A plier stapler should press its nose on the paper before it drives the staple. A spring does this by forcing the magazine's front down relative to the lever, with at least 4 N at the nose, 47 mm ahead of the 4 mm pivot pin. From the pin's axis, it bears on the magazine 8.1 mm ahead and 2.8 mm below, in a notch through a wall whose outer face is 6.6 mm from the middle plane; on the other side it bears on the lever 12.5 mm behind and 0.6 mm below, in a wall from 7.5 to 9.0 mm out. The magazine's walls leave 11.5 mm for the body of the spring. Each stroke turns the lever 13.6° further against it, 20,000 times. One per stapler makes 200,000 a year.

A torsion spring fits round the pin and needs no fixing of its own. The nose asks for 4 × 47 = 188 N·mm. Five turns of 1.4 mm spring-steel wire on a 3.2 mm mean radius give about 6.3 N·mm per degree, so winding it 32° at assembly gives 202 N·mm, or 4.3 N at the nose. At full stroke the torque is 288 N·mm and the nominal bending stress about 1,070 MPa; the life is to be tested.

The coil is 8.9 mm wide and clears the magazine's walls. Its bore is 5.0 mm, and it sits 0.45 mm high because both legs push down and the coil pulls up against the underside of the pin.

Each leg ends in a toe bent outward, so it drops into its notch without a fastener. The front toe ends 7.2 mm out, short of the lever's wall, and the rear one 8.9 mm out, just inside the lever's outer face. A wire former makes the whole shape, but with the front leg 32° lower than drawn: the model shows the spring as fitted, and one formed to it would have no preload and would not press the nose down.

The model, in FreeCAD:

```python
"""Driver spring, drawn as fitted: wound 32° from its free shape.

The origin is the middle of the coil, 0.45 mm above the pin's axis, and Z runs along the pin.
Ahead is +Y turned 10° toward -X; up is -X turned 10° toward -Y.
"""

import math

import FreeCAD as App
import Part
from FreeCAD import Vector

DRIVER_WIRE = 1.4
DRIVER_R = 3.2
DRIVER_PITCH = 1.5
DRIVER_KNEE = 2.1
DRIVER_LEAN = 10
DRIVER_ENDS = [(6, 1.3), (10, 3)]  # leg and toe, on the magazine and on the lever
DRIVER_TURNS = 5 + DRIVER_LEAN / 360
DRIVER_L = DRIVER_PITCH * DRIVER_TURNS
DRIVER_LEGS = [(1, 360 * DRIVER_TURNS), (-1, 0)]  # side and turn about the coil's axis

helix = Part.Wire(Part.makeHelix(DRIVER_PITCH, DRIVER_L, DRIVER_R))
profile = Part.Wire(Part.makeCircle(DRIVER_WIRE / 2, Vector(DRIVER_R, 0, 0), Vector(0, -1, 0)))
spring = helix.makePipeShell([profile], True, True)
spring.translate(Vector(0, 0, -DRIVER_L / 2))

for (s, turn), (leg, toe) in zip(DRIVER_LEGS, DRIVER_ENDS):
    start = Vector(DRIVER_R, 0, s * DRIVER_L / 2)
    bend = start + Vector(0, s * leg, 0)
    c = math.cos(math.radians(45))
    middle = bend + Vector(0, s * DRIVER_KNEE * c, s * DRIVER_KNEE * (1 - c))
    knee = bend + Vector(0, s * DRIVER_KNEE, s * DRIVER_KNEE)
    path = Part.Wire([
        Part.makeLine(start, bend),
        Part.Arc(bend, middle, knee).toShape(),
        Part.makeLine(knee, knee + Vector(0, 0, s * toe)),
    ])
    profile = Part.Wire(Part.makeCircle(DRIVER_WIRE / 2, start, Vector(0, -1, 0)))
    end = path.makePipeShell([profile], True, False)
    end.rotate(Vector(0, 0, 0), Vector(0, 0, 1), turn)
    spring = spring.fuse(end)

result = spring
Part.show(result)
```
